Please size the rear crossbar of a drone's landing gear. It ties the two legs together and carries the back of the water lance.

From the bar's middle: plastic sockets, 30.2 mm in bore, begin at 261.6 mm on each side and are 44.5 mm deep. M4 bolts pass fore and aft through them at 272.6 and 291.6 mm, all parallel. The lance's block, 130 mm wide with a 30.1 mm bore, sits in the middle and is locked by two M6 set screws that press on the bar at ±58 mm. The lance lies 43 mm above the bar, and its jet pushes back with 320 N, square to the bar. Spray and mud are normal. One per aircraft, 50 a year.

A plain round tube does this job, 30 mm outside to suit the sockets and 611 mm long, which leaves about half a millimetre free at each end.

As a beam on the sockets' mouths, 523 mm apart, it sees at most 320 × 0.523/4 = 42 N·m. With a 2 mm wall that is 36 MPa and a sag of 0.8 mm. The lance's height adds 14 N·m of twist, worth only 6 MPa. A 1 mm wall would still be strong enough in bending, at 65 MPa, but the set screws press on small spots and the bolts bear on the holes' edges, so I keep 2 mm.

6061-T6 tube is sawn and drilled in a jig, with two 4.5 mm holes at each end, 14 and 33 mm in. Anodising protects it from the wet.

The model, in FreeCAD:

```python
"""Tail crossbar, along x with its middle at the origin; z is the way of the bolts, which run fore and aft in the aircraft."""

import FreeCAD as App
import Part
from FreeCAD import Vector

CLEAR = {3: 3.4, 4: 4.5, 5: 5.5, 6: 6.6, 8: 9, 10: 10.2}
LEG_TOP = (164, 204, 796)
LEG_SPLAY = 0.36
LEG_RAKE = 0.39
CROSSBAR_D, CROSSBAR_WALL, CROSSBAR_Z, CROSSBAR_SHORT = 30, 2, (325, 277), 28  # tail, nose
TEE_BOLTS = (42, 61)
BOTH = (1, -1)


def tube(d, wall, start, end, holes=()):
    """A length of tube along x, with cross holes as (x, way, d)."""
    base, along = Vector(start, 0, 0), Vector(1, 0, 0)
    outer = Part.makeCylinder(d / 2, end - start, base, along)
    inner = Part.makeCylinder(d / 2 - wall, end - start, base, along)
    # a quarter turn keeps the seams clear of the bolt holes
    length = outer.cut(inner).rotated(Vector(0, 0, 0), along, 90)
    for x, way, hole in holes:
        way = Vector(*way)
        length = length.cut(Part.makeCylinder(hole / 2, d + 2, Vector(x, 0, 0) - way * (d / 2 + 1), way))
    return length


def leg_at(z, sx=1, sy=1):
    drop = LEG_TOP[2] - z
    return Vector(sx * (LEG_TOP[0] + LEG_SPLAY * drop), sy * (LEG_TOP[1] + LEG_RAKE * drop), z)


def crossbar_sizes(z):
    half = leg_at(z).x
    return CROSSBAR_D, CROSSBAR_WALL, CROSSBAR_SHORT - half, half - CROSSBAR_SHORT, [(s * (half - x), (0, 0, 1), CLEAR[4]) for x in TEE_BOLTS for s in BOTH]


result = tube(*crossbar_sizes(CROSSBAR_Z[0]))
Part.show(result)
```
